Design the piece that an apple of up to 0.4 kg lies on while it travels beside a chain, and that swings down to drop it. Heights are from the chain's axis, distances out from the lane's centre line. It pivots 40 out and 3 up, in 4.75 mm seats, open outward past barbs 3.8 apart, in two walls that stand 9.0 to 11.4 either side of its middle. A latch that turns about a pivot 20.5 out and 10 up hooks over it at 37.5 out and 15 up, in the space 2.8 to 6.4 along the lane, and pulls inward with 23 N.

A fixed shelf, from 2.7 below the axis to 0.8 above it and ending 34.5 out, has to stop it at 65° down and 10° up. It leaves its cover through a slot 11 wide at 50 out. A scale plate lifts it from below at 142 to 147 out. Neighbours follow every 95.25 along the lane. The place is damp; 4,000 a year.

An apple needs a bed that lets dirt through and can't roll it off. A spine dips to 3 mm below the chain's axis at 111 mm out, and five pairs of tines rise from it at 20°, 69 mm across in all. They stand 20 to 23 mm apart.

If the whole apple hangs on one tine's end, 3.9 N at 30 mm bends a root of 3.8 x 5.6 mm with 10 MPa. That suits PA6 with 30% glass, which also stays stiff enough over a reach of 121 mm from the pivot. A rib 3 to 4 mm thick under the spine carries the bending back to the pivot.

Round the pivot the rib grows a horn with a 4 mm square stud for the latch, a heel for the upper stop and a spur for the lower one. The spur reaches 19 mm inboard, because the apple lands with the comb. The mould parts in a V through the tines, and two slides form the root.

The model, in CadQuery:

```python
"""Comb. A dished spine with five pairs of rising tines, on a rib that carries the pivot, the latch's stud and a foot."""

from math import atan2, cos, degrees, radians, sin, tan
import cadquery as cq

DRAFT = 1
DEEP_DRAFT = 0.6
TRUNNION_D = 4.5
HUB_R = 3.6
HUB_CORE = 2.1
END_PLAY = 0.2
BLADE_HALF = 2
PLATE_H = 15
ROOF_Z = PLATE_H / 2
END_PLATE_IN = 8.6
END_PLATE_T = 3.2
LATCH_AT = (20.5, 10)
COMB_AT, COMB_STUD, COMB_STUD_HALF, COMB_DROP, COMB_LIFT = (40, 3), (37.5, 15), 2, 65, 10  # under the cover the latch hooks over this stud
COMB_HOOK_X = 6.4
COMB_SHELF_Z, COMB_SHELF_T, COMB_SHELF_END, COMB_STOP_ARM, FOOT_Z = -2.7, 3.5, 34.5, 9, -3  # the comb's heel lands on the shelf, and its spur under it
COMB_SPUR_ARM, COMB_SPUR_ROOT = 19, 27  # the spur reaches to the shelf's root, for the apple lands on the dropped comb
TINES = [(67, 11, 33), (88, 3, 33), (111, -3, 33), (134, 1.5, 30), (154, 8, 25)]  # y, z at the spine, reach along the lane
TINE_RISE, TINE_START = 20, 3
TINE_ROOT, TINE_TIP = (1.9, 2.8), (1.7, 2.3)  # half width and half height
SPINE_ROOT, SPINE_TIP, SPINE_T = (50, 19.5), (161, 6), 3.6
SPINE = [SPINE_ROOT, *[t[:2] for t in TINES], SPINE_TIP]
SPINE_HALVES = [4.8, 4.8, 4, 3, 3, 2.8, 2.6]  # half widths at the root, the tines and the tip
COMB_RIB = [(70, -0.5), (88, -4), (111, -8), (134, -4), (139, -0.5), (142, FOOT_Z), (147, FOOT_Z), (153, 6)]  # with the foot for the weigh plate
CHEEK_IN = 9.2


def slope(angle):
    return tan(radians(angle))


def bearing(a, b):
    """Direction from a to b, in degrees."""
    return degrees(atan2(b[1] - a[1], b[0] - a[0]))


def swung(point, about, angle):
    c, s, u, v = cos(radians(angle)), sin(radians(angle)), point[0] - about[0], point[1] - about[1]
    return about[0] + u * c - v * s, about[1] + u * s + v * c


def wall_faces(point):
    """How far a cross wall's two faces lie from x = 0 at (y, z)."""
    lean = (abs(point[0]) + max(point[1] - ROOF_Z, 0)) * slope(DEEP_DRAFT)
    return END_PLATE_IN + lean, END_PLATE_IN + END_PLATE_T - lean


def turned(at, profile):
    """A body turned about the line along x through (y, z) = at, from its profile (x, radius)."""
    return cq.Workplane("XY", origin=(0, *at)).polyline(profile).close().revolve(360, (0, 0, 0), (1, 0, 0))


def hub_core(at):
    """Hubs are cored from both ends; the pins meet at x = 0."""
    r = HUB_CORE / 2
    wide = r + 20 * slope(DEEP_DRAFT)
    return turned(at, [(-20, 0), (-20, wide), (0, r), (20, wide), (20, 0)])


def pivot_hub(at, radius):
    """A hub along x between two cross walls, with a trunnion in each; it is thickest at x = 0."""
    inner, outer = wall_faces(at)
    shoulder, end, r = inner - END_PLAY, outer + 0.5, TRUNNION_D / 2
    half = [
        (shoulder, radius - shoulder * slope(DEEP_DRAFT)),
        (shoulder, r),
        (end - 0.3, r),
        (end, r - 0.3),
        (end, 0),
    ]
    return turned(at, [(-x, v) for x, v in reversed(half)] + [(0, radius)] + half)


def comb_rib():
    """The rib under the spine; round the pivot it has the stud's horn, a heel and a spur."""
    (y, z), (stud_y, stud_z) = COMB_AT, COMB_STUD
    at_heel, at_spur = ((y - arm - CHEEK_IN) * slope(DEEP_DRAFT) for arm in (COMB_STOP_ARM, COMB_SPUR_ARM))
    heel = swung((y - COMB_STOP_ARM, COMB_SHELF_Z + COMB_SHELF_T - at_heel), COMB_AT, -COMB_LIFT)
    spur, throat = (swung((at, COMB_SHELF_Z + at_spur), COMB_AT, COMB_DROP) for at in (y - COMB_SPUR_ARM, COMB_SHELF_END + 1))
    # corners (y, z) or (y, z, radius)
    root = [(y + COMB_SPUR_ROOT, z - HUB_R - 0.5, 3), (spur[0] + 3, spur[1], 1), spur, (*throat, 2), (y + 1, z - HUB_R - 0.5), (y - HUB_R + 1, z - HUB_R / 2), heel, (stud_y - 3, stud_z + 3, 3)]
    corners = [*root, *[(y, z - 0.5) for y, z in SPINE[:-1]], *reversed(COMB_RIB)]
    rib = (
        cq.Workplane("YZ", origin=(-2 * BLADE_HALF, 0, 0))
        .polyline([c[:2] for c in corners])
        .close()
        .extrude(4 * BLADE_HALF)
    )
    for c in corners:
        if len(c) > 2:
            rib = rib.edges("|X").edges(cq.selectors.NearestToPointSelector((0, c[0], c[1]))).fillet(c[2])
    return rib


def tine(y, z, reach, side):
    sections = [(0.5, TINE_START, [0.6 * v for v in TINE_ROOT]), (TINE_START, TINE_START, TINE_ROOT)]
    sections += [(x, x, [full * v for v in TINE_TIP]) for x, full in ((reach, 1), (reach + 1, 0.85), (reach + 1.6, 0.5))]
    wires = [
        cq.Workplane("YZ", origin=(side * x, y, z + (risen - TINE_START) * slope(TINE_RISE))).ellipse(wide, high).val()
        for x, risen, (wide, high) in sections
    ]
    return cq.Workplane(obj=cq.Solid.makeLoft(wires, True))


blade = (
    cq.Workplane("YX", origin=(0, 0, SPINE_ROOT[1]))
    .center((LATCH_AT[0] + SPINE_TIP[0]) / 2, 0)
    .rect(SPINE_TIP[0] - LATCH_AT[0], 2 * BLADE_HALF)
    .extrude(40, taper=DRAFT)
)
comb = blade.intersect(comb_rib())
comb = comb.union(pivot_hub(COMB_AT, HUB_R)).cut(hub_core(COMB_AT))

stud_face = (
    cq.Sketch()
    .rect(2 * COMB_STUD_HALF, 2 * COMB_STUD_HALF, angle=bearing(LATCH_AT, COMB_STUD))
    .vertices()
    .fillet(0.7)
)
stud = cq.Workplane("YZ", origin=(0, *COMB_STUD)).placeSketch(stud_face).extrude(COMB_HOOK_X, taper=DEEP_DRAFT)
stud_core = cq.Workplane("YZ", origin=(-BLADE_HALF, *COMB_STUD)).circle(HUB_CORE / 2).extrude(BLADE_HALF)
comb = comb.union(stud).cut(stud_core)

spine_sections = [
    cq.Sketch().rect(2 * half, SPINE_T).vertices().fillet(1.2).moved(cq.Location((0, z, -y)))
    for (y, z), half in zip(SPINE, SPINE_HALVES)
]
comb = comb.union(cq.Workplane("XZ").placeSketch(*spine_sections).loft(ruled=True))

for y, z, reach in TINES:
    for side in (-1, 1):
        comb = comb.union(tine(y, z, reach, side))

result = comb
```
